One of two beams of a gantry bridge that carries two hanging welding robots. 25 a year. Datum: mid-length, centreline; y points to the other beam.

- Legs support it at x = ±2,375; bridge length 5,000 mm. The deck lies 250 mm above the leg pads.
- Ribs join its inner side at x = 0, ±815, ±1,325 and ±2,425.
- Robots load it with up to 4 kN at each of x = ±1,070; a person adds 2 kN. The robots' load may make it sag 1 mm.
- Cables up to 16 mm need cover along it. They enter on top at x = −1,165 and −1,235, and leave below near each robot and at both legs.
- On top: deck screws M6 at y = 95, guard rail feet M8 at y = −65, lifting eyes M16 at (±850, 0), a cable mast on four M8 on a 112 mm circle round (−1,040, 0), a ladder on two M8 at (2,420, 60) and (2,470, 60).
- Below: a terminal box on two M8 at (−948 ± 172, −70), with cables into it at x = −1,060, −950 and −840, y = −80; the frame's earth screw M6 at (−735, −42).

Stiffness governs, and the cables want a duct. A hollow section gives both, so I use 250 × 250 × 8 mm box in S235, which also welds well to ribs and pads. With I about 73 × 10⁶ mm⁴, two loads of 4 kN sag 4,000 × 1,305 × (3 × 4,750² − 4 × 1,305²) / (24 × 210,000 × 73 × 10⁶) = 0.9 mm.

The piece is sawn to 5,000 mm and its ends are filed by hand. All holes are drilled and tapped after the bridge is welded, because welding shifts a long beam and would carry the hole patterns with it.

Threads go straight into the 8 mm wall, a full diameter for M8. The M16 lifting threads would be short there, so they continue from a pad welded on top. Cable holes are 50 mm, which takes standard grommets, and the mast has a 44 mm hole for the cables inside it. That hole and the three over the terminal box have no room for a grommet, and a plain drilled edge is sharp enough to cut the cables, so they are chamfered by 1 mm on both faces of the wall; a back-chamfering tool reaches the inner face through the hole. The mast foot's bore is 44 mm too, and its lower edge stands bare over the chamfer: I ask its designer to break that edge by 1 mm as well. The two holes at the legs have the leg pad flat under them, so they take no grommet either: a slit rubber bush, pushed in from inside the beam, lines wall and pad together.

CAD program (CadQuery, mm):

```python
"""Front beam. x and y start at mid-length on its centreline, z at its underside."""

import cadquery as cq

FILED_BREAK = 0.3

GAUGE = 4750
CABLE_HOLE = 50
BARE_BREAK = 1  # on both edges of the cable holes that have neither grommet nor bush

BOX, BOX_WALL, BOX_R = 250, 8, 16  # posts and beams, EN 10219
POST_Y = 415
BRIDGE_LONG, BRIDGE_WIDE = 5000, 1200
BEAM_Y = (BRIDGE_WIDE - BOX) / 2
ARM_X = 1070
LIFT_X = 850
PANELS = 5
PANEL_X = [(k - (PANELS - 1) / 2) * BRIDGE_LONG / PANELS for k in range(PANELS)]
PANEL_SCREWS = [(-400, -380), (400, -380)]
GUARD_Y = 540
GUARD_BAY = 972
GUARD_POSTS = 6
GUARD_X = [(k - (GUARD_POSTS - 1) / 2) * GUARD_BAY for k in range(GUARD_POSTS)]
GUARD_SCREWS = (-42, 42)
STRAP_SCREWS = (2420, 2470)
MAST_X = -1040
MAST_D = 50
MAST_WALL = 3
INLETS = [(MAST_X - 125, -460), (MAST_X - 195, -460)]  # where they enter the beam
JUNCTION_AT = (-948, -545)
EARTH_AT = (-735, JUNCTION_AT[1] + 28)  # the frame's earth screw
JUNCTION_SCREWS, DROP_Y = (-172, 172), -555
FEED_X = (-1060, -950, -840)  # over the junction box: from the mast, to the left leg, to the right leg
DROPS = [(-150, DROP_Y), (195, -440)]  # from each arm's middle: down to the rear and to the side of its connector box
DROP_HOLES = [(side * ARM_X + x, y) for side in (-1, 1) for x, y in DROPS]


def own(places):
    """Places on the bridge, about the beam's own middle."""
    return [(x, y + BEAM_Y) for x, y in places]


underside = cq.Workplane("XY")
top = cq.Workplane("XY", origin=(0, 0, BOX))

bore = (
    cq.Workplane("XY", origin=(0, 0, BOX / 2))
    .box(BRIDGE_LONG, BOX - 2 * BOX_WALL, BOX - 2 * BOX_WALL)
    .edges("|X")
    .fillet(BOX_R - BOX_WALL)
)
beam = (
    cq.Workplane("XY", origin=(0, 0, BOX / 2))
    .box(BRIDGE_LONG, BOX, BOX)
    .edges("|X")
    .fillet(BOX_R)
    .cut(bore)
    .faces("<X or >X")
    .edges()
    .chamfer(FILED_BREAK)
)

# under the mast, and over the junction box
beam = (
    beam.copyWorkplane(top)
    .pushPoints([(MAST_X, 0)])
    .hole(MAST_D - 2 * MAST_WALL, BOX_WALL)
    .copyWorkplane(underside)
    .pushPoints(own([(x, DROP_Y) for x in FEED_X]))
    .circle(CABLE_HOLE / 2)
    .cutBlind(BOX_WALL)
)
beam = (
    beam.edges("%CIRCLE")
    .filter(lambda e: e.radius() > BOX_R + 1)
    .chamfer(BARE_BREAK)
)

# the holes in the top: panels, guard posts, lifting eyes, straps, cable inlets and mast
beam = (
    beam.copyWorkplane(top)
    .pushPoints(own([(x + u, v) for x in PANEL_X for u, v in PANEL_SCREWS]))
    .hole(6, BOX_WALL)
    .pushPoints(own([(x + u, -GUARD_Y) for x in GUARD_X for u in GUARD_SCREWS]))
    .hole(8, BOX_WALL)
    .pushPoints([(-LIFT_X, 0), (LIFT_X, 0)])
    .hole(16, BOX_WALL)  # for a lifting eye DIN 580 M16
    .pushPoints(own([(x, -POST_Y) for x in STRAP_SCREWS]))
    .hole(8, BOX_WALL)
    .pushPoints(own(INLETS))
    .hole(CABLE_HOLE, BOX_WALL)
    .center(MAST_X, 0)
    .polarArray(112 / 2, 45, 360, 4)
    .hole(8, BOX_WALL)
)

# the holes in the underside: junction box, earth screw and cables
beam = (
    beam.copyWorkplane(underside)
    .pushPoints(own([(JUNCTION_AT[0] + u, JUNCTION_AT[1]) for u in JUNCTION_SCREWS]))
    .circle(8 / 2)
    .cutBlind(BOX_WALL)
    .pushPoints(own([EARTH_AT]))
    .circle(6 / 2)
    .cutBlind(BOX_WALL)
    .pushPoints(own([*DROP_HOLES, (-GAUGE / 2, -POST_Y), (GAUGE / 2, -POST_Y)]))
    .circle(CABLE_HOLE / 2)
    .cutBlind(BOX_WALL)
)

result = beam
```
